Seven of these sit side by side on a shaft and form the roller that sweeps floating leaves over a weir into a skimmer's basket.

Datum: the shaft's axis, with the segment's middle at zero. The shaft is an 8 mm hexagon. The basket's walls are 206.6 mm apart, but the journals at the shaft's ends stand 0.9 mm inside each wall, so the row has 204.8 mm between them. The weir's edge passes 34 mm from the axis, and the water's surface lies about 8 mm below the axis.

The roller turns at 77 rpm. The drive can put up to 0.3 N m into one jammed segment. Twigs and acorns will get between roller and weir and must not stall it every time. Chlorinated water and sun; 140,000 a year.

Twigs decide the material: the paddles have to bend and spring back, so the segment is moulded in TPE. At peak torque a jammed tip sees 0.3 / 0.027 = 11 N and folds over.

Six paddles reach 27 mm from the axis. They dip about 19 mm into the water and leave 7 mm to the weir. Their outer corners are rounded by 6 mm.

Each segment is 29.2 mm long, so seven make 204.4 mm and leave 0.4 mm of play between the journals. Should the segments come out a little longer, the soft hubs give. The paddles stay about 1 mm off each wall.

The tool parts across the middle, and everything tapers from there. The paddles go from 2.3 to 1.8 mm thick and the hub from 14 to 13.4 mm. The hexagon bore is 8.3 mm at the ends and 8.0 mm in the middle. It slides on easily and ends with hardly any play on the shaft.

CAD program (FreeCAD, mm):

```python
"""Paddle segment."""

import math

import FreeCAD as App
import Part
from FreeCAD import Vector

SIDES = (1, -1)  # port, starboard
ROLLER_D = 54
PADDLES = 6
SEGMENT_L = 29.2
SHAFT_AF = 8
X_AXIS = Vector(1, 0, 0)


def hexagon(at, length, across, draft=0):
    """A hexagon along x, across its flats where it starts."""
    end_across = across - 2 * abs(length) * math.tan(math.radians(draft))
    wires = []
    for x, flats in ((at, across), (at + length, end_across)):
        r = flats / 2 / math.cos(math.pi / 6)
        points = [Vector(x, r * math.cos(k * math.pi / 3), r * math.sin(k * math.pi / 3)) for k in range(6)]
        wires.append(Part.makePolygon(points + points[:1]))
    return Part.makeLoft(wires, True, True)


half = SEGMENT_L / 2
edge, tip = half - 0.4, ROLLER_D / 2
outline = [(-edge, 5), (edge, 5), (edge, tip - 0.4), (0, tip), (-edge, tip - 0.4), (-edge, 5)]
paddle = Part.Face(Part.makePolygon([Vector(x, y, -2) for x, y in outline])).extrude(Vector(0, 0, 4))
corners = [e for e in paddle.Edges
           if abs(e.CenterOfMass.x) > edge - 0.01 and e.CenterOfMass.y > tip - 1]
paddle = paddle.makeFillet(6, corners)

section = [(-half, 0.9), (-half, -0.9), (0, -1.15), (half, -0.9), (half, 0.9), (0, 1.15), (-half, 0.9)]
plate = Part.Face(Part.makePolygon([Vector(x, 30, z) for x, z in section])).extrude(Vector(0, -30, 0))
paddle = paddle.common(plate)

segment = Part.makeCone(6.7, 7, half, Vector(-half, 0, 0), X_AXIS)
segment = segment.fuse(Part.makeCone(7, 6.7, half, Vector(0, 0, 0), X_AXIS))
segment = segment.multiFuse([paddle.rotated(Vector(0, 0, 0), X_AXIS, 360 * k / PADDLES) for k in range(PADDLES)])
segment = segment.removeSplitter()
for s in SIDES:
    segment = segment.cut(hexagon(s * half, -s * half, SHAFT_AF + 0.32, 0.6))

result = segment
Part.show(result)
```
